This cross beam ties the front of a four-wheeled riding field machine together; 120 are needed a year. Measured from its middle, two round side tubes of 70 mm butt against its rear face at ±520 mm, on its centre height. Plates that carry the front wheel legs are welded to its front face from ±475 mm outward. Two engine cheeks, their outer faces at ±180 mm, are welded beneath it. A 25 mm drive shaft passes through it from front to rear at +520 mm, on the centre height. One front wheel, 735 mm from the middle, may have to carry the whole front load, 3.9 kN, and the side tubes then twist the beam as well. It works outdoors in mud.

The beam has to resist bending and twist together, so it is a closed square tube, 80 × 80 with a 5 mm wall. Treated as a cantilever from the engine cheek, it sees 3.9 kN × 555 mm = 2.2 kN·m. Its section modulus, with rounded corners, is 32.9 cm³, which gives 66 MPa. Twist and the welds add to that, up to about 275 MPa by an estimate still to be tested, so I take S355.

A length of 1140 mm carries it 15 mm past the outside of each side tube, which leaves room for the weld all round. The wheel-leg plates get 95 mm of face at each end.

The shaft passes through a 28 mm hole at mid-height, where bending stress is lowest. The same hole at the other end means that the beam cannot be welded in the wrong way round. It is sawn and drilled from stock tube. At this length its edges are brushed by hand before coating.

The part in OpenSCAD (millimetres):

```openscad
// Front beam, along z from its middle. x points to the machine's rear, y up and z to its left, so the holes along x run from front to rear.

$fn = 96;

TUBE_X = 520;
BEAM = 80;
BEAM_L = 1140;
FRAME_WALL = 5;  // the beam must also bear the whole front load on one wheel
eps = 1;


module rounded(w, h, r) {
    offset(r = r) square([w - 2 * r, h - 2 * r], center = true);
}


// Hole along x, right through the beam.
module drill(d, p) {
    translate(p) rotate([0, 90, 0]) cylinder(d = d, h = BEAM + 2 * eps, center = true);
}


// Rectangular tube along z, about its middle.
module box_section(w, h, wall, length) {
    linear_extrude(length, center = true)
        difference() {
            rounded(w, h, 2 * wall);
            rounded(w - 2 * wall, h - 2 * wall, wall);
        }
}


module front_beam() {
    difference() {
        box_section(BEAM, BEAM, FRAME_WALL, BEAM_L);
        for (z = [-TUBE_X, TUBE_X])
            drill(28, [0, 0, z]);
    }
}


front_beam();
```
